Design the body of the rear wheel for a pool cleaner. It runs free, under water and in sand.

All positions are along the axle, outward from its shoulder. A bush is pressed into the hub from 2.65 to 11.85 mm. It is 11.06 mm across, tapering to 10.86, with a key 2 mm wide, 0.7 high and 4 long at its inner end. The axle's head, 13 mm across, lies from 12 to 15.5. A cap 35.8 mm across covers it. The cap's foot is at 11.85, and its barbs reach 37.1 mm across at about 13.

A soft tyre is moulded on afterwards. It needs a seat 84 mm across from -4.5 to 20, then a shoulder down to 76 mm at 22.5 to 25.4. The hull's wall is at -7.5.

Set down full of water, the machine puts about 50 N on each wheel. Yearly need: 300,000.

The load is small, but the tyre must stay on for good, so I mould the wheel in PP and choose a TPE grade that bonds to it. PP also takes no harm from chlorinated water.

A solid wheel would be far too thick to mould. I use a 2 mm rim, a dished face that runs from the cap's seat out to the rim, and six spokes behind it. The spokes are 1.4 mm thick at the face and thin to about 0.9 mm toward the open side, so they leave the core. The hollows behind the face open inward, toward the hull, where nobody sees them.

The bore is 11.0 mm, tapering to 10.8, which gives the bush 0.06 mm of press. A keyway with 0.1 mm of play a side makes the bush turn with the wheel even if the press relaxes. The hub's wall is about 2.2 mm.

The cap snaps into a groove 0.55 mm deep. To strip off the tool without a slide, the PP must stretch by 0.55 / 18 = 3%, which it bears. At a nearly square outer flank, 0.55 mm deep over 0.05 mm of length, the PP would shear instead of riding over the tool. So the groove's outer flank slopes at 45°, from 37.1 mm across at 13.3 to 36 mm at 13.85; the cap's barbs still catch on it. In the tool, the core behind the face leaves first, so that the wall round the cap can spread.

The part in FreeCAD (millimetres):

```python
"""Rear wheel."""

import math

import FreeCAD as App
import Part
from FreeCAD import Vector

THIN = 2.0
DRAFT = 0.7
REAR_R = 46
JOURNAL_L = 12
REAR_WHEEL = (REAR_R, -4.5, 38)
TREAD_END, WHEEL_FACE, DISH_FLOOR, TYRE_T = 22.5, 26, 16, 4
CAP_R = 18
CAP_BARB = 0.55
BUSH_D = 11
BUSH_TAPER = 0.1
BUSH_FLANGE = 1.5
END_PLAY = 0.15
BUSH_KEY, BUSH_KEY_PLAY = (2, 0.7, 4), 0.1  # the key by which a wheel turns its bush: width, height, length
DRAG_GROOVE = 1
DRAG_ARM = 11
DRAG_ROOM = 7


def block(x0, x1, y0, y1, z0, z1, draft=DRAFT):
    """A rib or pocket: of the given size at z0, and narrower toward z1."""
    wires = []
    for z in (z0, z1):
        d = abs(z - z0) * math.tan(math.radians(draft))
        wires.append(Part.makePolygon([Vector(x0 + d, y0 + d, z), Vector(x1 - d, y0 + d, z), Vector(x1 - d, y1 - d, z),
                                       Vector(x0 + d, y1 - d, z), Vector(x0 + d, y0 + d, z)]))
    return Part.makeLoft(wires, True, True)


def outline(*corners):
    """A closed face of (radius, z). A corner is a point; a list of two points is an arc through the first to the second."""
    edges = []
    here = Vector(corners[0][0], 0, corners[0][1])
    for step in (*corners[1:], corners[0]):
        if isinstance(step, list):
            through, end = [Vector(r, 0, z) for r, z in step]
            edges.append(Part.Arc(here, through, end).toShape())
        else:
            end = Vector(step[0], 0, step[1])
            edges.append(Part.LineSegment(here, end).toShape())
        here = end
    return Part.Face(Part.Wire(edges))


def turned(*corners):
    """An outline of (radius, z) revolved about z."""
    return outline(*corners).revolve(Vector(0, 0, 0), Vector(0, 0, 1), 360)


def fin(side, thick, z0, z1):
    """A plate with the given side view (radius, z): thick at z0, and thinner by its draft toward z1."""
    wide = thick / 2
    narrow = wide - abs(z1 - z0) * math.tan(math.radians(DRAFT))
    plate = side.translated(Vector(0, -thick, 0)).extrude(Vector(0, 2 * thick, 0))
    section = Part.makePolygon([Vector(0, -wide, z0), Vector(0, wide, z0), Vector(0, narrow, z1), Vector(0, -narrow, z1),
                                Vector(0, -wide, z0)])
    return plate.common(Part.Face(section).extrude(Vector(300, 0, 0)))


def bush_key(play=0.0):
    """The tapered key at the bush's inner end, or with play its way in the hub."""
    (width, height, length), back = BUSH_KEY, END_PLAY + BUSH_FLANGE + DRAG_GROOVE
    return block(BUSH_D / 2 - 1, BUSH_D / 2 + height + 2 * play, -width / 2 - play, width / 2 + play, back, back + length + 3 * play, draft=3)


def wheel(radius, inner, bead):
    rim, floor = radius - TYRE_T, JOURNAL_L - END_PLAY
    hub, pocket, back = BUSH_D / 2, CAP_R + THIN, END_PLAY + BUSH_FLANGE + DRAG_GROOVE
    body = turned((hub, back), (hub - BUSH_TAPER, floor), (CAP_R + CAP_BARB, floor), (CAP_R + CAP_BARB, floor + 1.45),
                  (CAP_R, floor + 1.45 + CAP_BARB),  # the groove's flank slopes at 45 degrees, so that the wheel strips off the tool
                  (CAP_R + 0.05, DISH_FLOOR),
                  [(bead - 11, DISH_FLOOR + 2.6), (bead - 2.5, WHEEL_FACE - 0.4)], [(bead - 1.2, WHEEL_FACE), (bead, WHEEL_FACE - 0.6)],
                  (bead + 0.1, TREAD_END), (rim - 0.3, TREAD_END - 2.5), (rim, inner), (rim - THIN, inner), (rim - THIN - 0.3, TREAD_END - 3.3),
                  (bead - 2.4, TREAD_END - 0.3),
                  [(bead - 10.3, DISH_FLOOR + 0.6), (pocket + 0.4, DISH_FLOOR - 1.9)], (pocket + 0.2, floor - THIN), (hub + 2.4, floor - THIN),
                  (hub + 2.2, back))
    web = outline((hub + 1, DRAG_ROOM), (DRAG_ARM + 5, DRAG_ROOM), (DRAG_ARM + 8, 4), (rim - 1, 4), (rim - 1, TREAD_END - 3), (bead - 2, TREAD_END),
                  (bead - 10.5, DISH_FLOOR + 1.5), (pocket - 1, DISH_FLOOR - 1), (pocket - 1, floor - 1), (hub + 1, floor - 1))
    spoke = fin(web, 1.4, TREAD_END + 1, 3)
    spokes = [spoke.rotated(Vector(0, 0, 0), Vector(0, 0, 1), 60 * i) for i in range(6)]
    body = body.multiFuse(spokes).removeSplitter()
    return body.cut(bush_key(BUSH_KEY_PLAY))


result = wheel(*REAR_WHEEL)
Part.show(result)
```
